On the vertical main shaft of a turntable, a locknut has to clamp the inner ring of the lowest bearing, but a fixed lip is in its way. Design what goes between them.

Heights are measured down from the bearing's lower face.

- Shaft: 110 mm, turning. The shoulder for the next unit is 33 mm down.
- Bearing: inner ring of 110 mm bore, its face reaching out to 123 mm diameter. The outer ring stands still.
- Fixed lip: from 0 to 8 mm, with a bore of 138 mm.
- Locknut: M110 x 2, 145 mm outside, 21 mm wide, clamping face 132 mm. It turns with the shaft and must clear both lip and shoulder.
- Clamping force: allow 20 kN.
- Greased precision bearing, class P4, clean indoor air.
- Quantity: 20 a year.

The nut is 145 mm across and cannot enter the 138 mm lip, so a plain ring carries its force through to the bearing.

The height has two limits. It must exceed the lip's 8 mm, and with the 21 mm nut it must fit in 33 mm, so it can be 12 at most. I take 10, which leaves 2 mm at each end.

The outside is 124 mm: it covers the inner ring's face and runs 7 mm clear of the lip all round. The bore is 110.1 mm, an easy slide over the shaft, since the ring has to place nothing sideways.

Inside the 0.5 mm chamfers the end faces have 2,190 mm², so 20 kN presses with 9 MPa. C45 bears that easily. The ring is turned from bar, its end faces are ground parallel within 0.005 mm, and it is blackened against rust. Were it thicker on one side, the nut would tilt the bearing's inner ring and bend the shaft.

The part in build123d (millimetres):

```python
"""Pressure ring. z runs up from the locknut's face; the bearing's lower face is at z = 10."""

from build123d import *

THREAD_PITCH = {3: 0.5, 4: 0.7, 5: 0.8, 6: 1, 8: 1.25, 10: 1.5, 12: 1.75}
TAP_DRILL = {3: 2.5, 4: 3.3, 5: 4.2, 6: 5, 8: 6.8, 10: 8.5, 12: 10.2}
CLEARANCE = {3: 3.4, 4: 4.5, 5: 5.5, 6: 6.6, 8: 9, 10: 11}
COUNTERBORE = {6: 11, 8: 15}
SUNK_HEAD = {3: (6.72, 2), 4: (8.96, 2.5)}  # ISO 10642: head, key
EDGE = 0.5  # lead-in on turned edges and on the mouths of registers
DOWN = (Align.CENTER, Align.CENTER, Align.MAX)
LOWER_BEARING = (110, 150, 20)
YAW_HUB_NOSE_D = 124
PRESSURE_RING_H = 10


def stepped(start, outside, inside=None, edge=EDGE):
    """Half section (r, z) of a turned piece. outside, inside: (diameter, z where it ends), from z = start up. Outer corners are chamfered."""
    def side(steps):
        begins = [start, *(z for _, z in steps[:-1])]
        return [(d / 2, z) for (d, end), begin in zip(steps, begins) for z in (begin, end)]
    corners = side(outside) + side(inside or [(0, outside[-1][1])])[::-1]
    points = []
    for a, b, c in zip(corners[-1:] + corners[:-1], corners, corners[1:] + corners[:1]):
        before, after = Vector(*a) - Vector(*b), Vector(*c) - Vector(*b)
        if b[0] and after.cross(before).Z > 0 and min(before.length, after.length) > 1.5 * edge:
            points += [(b[0] + v.X / v.length * edge, b[1] + v.Y / v.length * edge) for v in (before, after)]
        else:
            points.append(b)
    return points


def section(points):
    with BuildSketch(Plane.XZ) as sketch:
        Polygon(*points, align=None)
    return sketch.sketch


def drill(groups):
    """Cuts groups of holes into the part that is being built."""
    cuts = []
    for h in groups:
        with BuildPart() as hole:
            Cylinder((CLEARANCE[h.size] if h.kind in ("clear", "counterbore", "countersink") else h.size) / 2, h.depth, align=DOWN)
            if h.kind == "tap":
                Cylinder(TAP_DRILL[h.size] / 2, h.depth + 3 * THREAD_PITCH[h.size], align=DOWN)
            if h.kind == "counterbore":
                Cylinder(COUNTERBORE[h.size] / 2, h.head, align=DOWN)
            if h.kind == "countersink":
                Cone(0, SUNK_HEAD[h.size][0] / 2, SUNK_HEAD[h.size][0] / 2, align=DOWN)
        cuts += [h.face.location * Pos(*spot) * hole.part for spot in h.spots]
    if cuts:
        add(cuts, mode=Mode.SUBTRACT)


PRESSURE_RING_PROFILE = stepped(0, [(YAW_HUB_NOSE_D, PRESSURE_RING_H)], [(LOWER_BEARING[0] + 0.1, PRESSURE_RING_H)])
profile = PRESSURE_RING_PROFILE
holes = ()

with BuildPart() as piece:
    revolve(section(profile), Axis.Z)
    drill(holes)

result = piece.part
```
